- Job: hangs an 85 kg picking robot under a cell's roof frame.
- Datum: vertical centre axis and top face; angles from the first arm, anticlockwise seen from above.
- Roof frame, above: M16 screws come down on Ø680 at 60°, 180° and 300°; Ø10 dowels on Ø590 at 60° and 180°. M12 lifting eyes on Ø280 at the three angles.
- Robot body, below: M10 screws at (95, ±80), repeated every 120°; Ø8 dowels at (95, 0) and 120° on. Its flange reaches 161 mm toward each roof screw. Leads rise through its three-sided bore, 61 mm from axis to flat.
- Box on top: M5 at radius 107, at 8°, 128° and 248°; earth screw M5 at (84, −38).
- Air union: M4 in the side edge, 320 mm out toward 300°.
- Loads: the weight, plus 180 N·m of tilt, reversing at every pick.
- Dry hall; 300 a year.

The load enters in the middle and leaves at three far screws, so the plate is three lobes, 80 mm wide, joined by R450 curves.

The worst roof screw takes 834/3 = 278 N of weight and 353 N from the tilt. With 179 mm from screw to flange, an 80 × 19.5 section sees 631 × 179 / 5,070 = 22 MPa and bends 0.12 mm. Aluminium would bend three times as far, so I use S235. The thickness also gives the M16 threads 1.2 diameters. It is too little for a common M12 eye bolt to DIN 580: the 20.5 mm shank lands on the body's flange 1 mm before the collar seats. The lifting eyes are therefore M12 hoist rings with an 18 mm shank, which seat with 1.5 mm to spare. The model's note limits any other eye's shank to 19 mm.

The outline and the lead opening are laser-cut. Both faces are then ground, because they level the robot, and the holes are drilled and tapped.

Toward the body, two round dowel holes would fight over their spacing. One Ø8 dowel therefore gets a round hole, and the other a slot 13.5 mm deep that points at the first and leaves 1 mm each way. Edges that a hand meets are chamfered 0.5 mm.

The model, in CadQuery:

```python
"""Mounting plate."""

import math
import cadquery as cq

STATIONS = (0, 120, 240)  # bearings of the robot's three arms, from the first
PIPE = 9.728  # G1/8
PITCH = {3: 0.5, 4: 0.7, 5: 0.8, 6: 1, 8: 1.25, 10: 1.5, 12: 1.75, 16: 2, PIPE: 0.907}
CLEARANCE = {3: 3.4, 4: 4.5, 5: 5.5, 6: 6.6, 8: 9, 10: 11}
TAP_DRILL = {3: 2.5, 4: 3.3, 5: 4.2, 6: 5, 8: 6.8, 10: 8.5, 12: 10.2, 16: 14, PIPE: 8.8}
DRILL_POINT = 140
LEAD_IN, EDGE_BREAK = 0.5, 0.5
SLOT_FLOAT, SLOT_PLAY = 1, 0.03  # the second dowel of a pair stands in a slot that points at the first: its room each way along it, and across
BODY_INSIDE = 61
BODY_INSIDE_CORNER = 12
MOUNT_SCREWS, MOUNT_DOWEL = [(95, -80), (95, 80)], (95, 0)  # the body has a dowel hole at each station; two of them locate the plate
MOUNT_T, MOUNT_LOBE, MOUNT_BLEND = 19.5, 80, 450  # levelled plate, ground on both faces
MOUNT_CIRCLE, MOUNT_THREAD = 680, 16  # three M16 come down through the roof frame, which has an opening of 330 in the middle
ROOF_DOWEL_CIRCLE, ROOF_DOWEL, EYE_CIRCLE, EYE_THREAD = 590, 10, 280, 12  # dowel holes to the roof frame; threads for lifting eyes with a shank of 19 at most: the body's flange lies beneath
MOUNT_SLOT_DEPTH = 13.5  # from the underside
INLET_R = 320
PANEL_SCREW_R, PANEL_SCREW_ANGLE = 107, 8
EARTH_AT = (84, -38)


def polar(r, angle):
    return r * math.cos(math.radians(angle)), r * math.sin(math.radians(angle))


def ring_of(count, diameter, start=0):
    return [polar(diameter / 2, start + 360 * k / count) for k in range(count)]


def at_stations(*points):
    return [polar(math.hypot(x, y), math.degrees(math.atan2(y, x)) + a) for a in STATIONS for x, y in points]


def triangle(inradius, corner, height):
    """A prism down from the top face, with a corner at 60 degrees."""
    return (
        cq.Workplane("XY")
        .polygon(3, 4 * inradius)
        .extrude(-height)
        .edges("|Z")
        .fillet(corner)
        .rotate((0, 0, 0), (0, 0, 1), 60)
    )


def point_length(d, point=DRILL_POINT):
    return d / 2 / math.tan(math.radians(point / 2))


def tap_drill_depth(size, depth):
    return depth + 3 * PITCH[size]


def tapped(size, depth):
    """A blind thread, with its tap drill three pitches deeper."""
    core, floor = TAP_DRILL[size] / 2, tap_drill_depth(size, depth)
    return (
        cq.Workplane("XZ")
        .polyline([(0, 0), (size / 2, 0), (size / 2, -depth), (core, -depth), (core, -floor), (0, -floor - point_length(2 * core))])
        .close()
        .revolve(360, (0, 0, 0), (0, 1, 0))
        .val()
    )


def dowel_slot(d, depth, first, second):
    """Milled up from the underside for the second dowel, with a lead-in."""
    (x1, y1), (x2, y2) = first, second
    mouth = cq.Plane(origin=(x2, y2, -MOUNT_T), xDir=(x1 - x2, y1 - y2, 0), normal=(0, 0, 1))
    width = d + SLOT_PLAY
    wide = width + 2 * LEAD_IN
    slot = cq.Workplane(mouth).slot2D(2 * SLOT_FLOAT + width, width).extrude(depth)
    lead = cq.Workplane(mouth).slot2D(2 * SLOT_FLOAT + wide, wide).extrude(LEAD_IN, taper=45)
    return slot, lead


PANEL_SCREWS = ring_of(3, 2 * PANEL_SCREW_R, PANEL_SCREW_ANGLE)
ROOF_THREADS, ROOF_DOWELS, EYES = ring_of(3, MOUNT_CIRCLE, 60), ring_of(3, ROOF_DOWEL_CIRCLE, 60)[:2], ring_of(3, EYE_CIRCLE, 60)
MOUNT_DOWELS = at_stations(MOUNT_DOWEL)[:2]
INLET = cq.Location((0, 0, 0), (0, 0, 1), -60) * cq.Location(
    cq.Plane(origin=(INLET_R, MOUNT_LOBE / 2, -MOUNT_T / 2), xDir=(0, 0, 1), normal=(0, 1, 0))
)

lobe = (
    cq.Workplane("XY")
    .moveTo(-MOUNT_CIRCLE / 4, 0)
    .slot2D(MOUNT_CIRCLE / 2 + MOUNT_LOBE, MOUNT_LOBE)
    .extrude(-MOUNT_T)
)
plate = (
    lobe.union(lobe.rotate((0, 0, 0), (0, 0, 1), 120))
    .union(lobe.rotate((0, 0, 0), (0, 0, 1), 240))
    .edges("|Z")
    .filter(lambda e: math.hypot(e.Center().x, e.Center().y) < MOUNT_LOBE)
    .fillet(MOUNT_BLEND)
    .cut(triangle(BODY_INSIDE, BODY_INSIDE_CORNER, MOUNT_T))
)
plate = (
    plate.pushPoints(ROOF_THREADS)
    .hole(MOUNT_THREAD)
    .pushPoints(ROOF_DOWELS)
    .hole(ROOF_DOWEL)
    .pushPoints(EYES)
    .hole(EYE_THREAD)
    .faces("<Z or >Z")
    .edges()
    .chamfer(EDGE_BREAK)
)
plate = (
    plate.pushPoints(at_stations(*MOUNT_SCREWS))
    .hole(CLEARANCE[10])
    .pushPoints(MOUNT_DOWELS[:1])
    .hole(8)
)
plate = plate.cut(cq.Solid.makeCone(4 + LEAD_IN, 4, LEAD_IN, pnt=cq.Vector(*MOUNT_DOWELS[0], -MOUNT_T)))
for tool in dowel_slot(8, MOUNT_SLOT_DEPTH, *MOUNT_DOWELS):
    plate = plate.cut(tool)
for x, y in [*PANEL_SCREWS, EARTH_AT]:
    plate = plate.cut(tapped(5, 13).moved(cq.Location((x, y, 0))))
plate = plate.cut(tapped(4, 10).moved(INLET))

result = plate
```
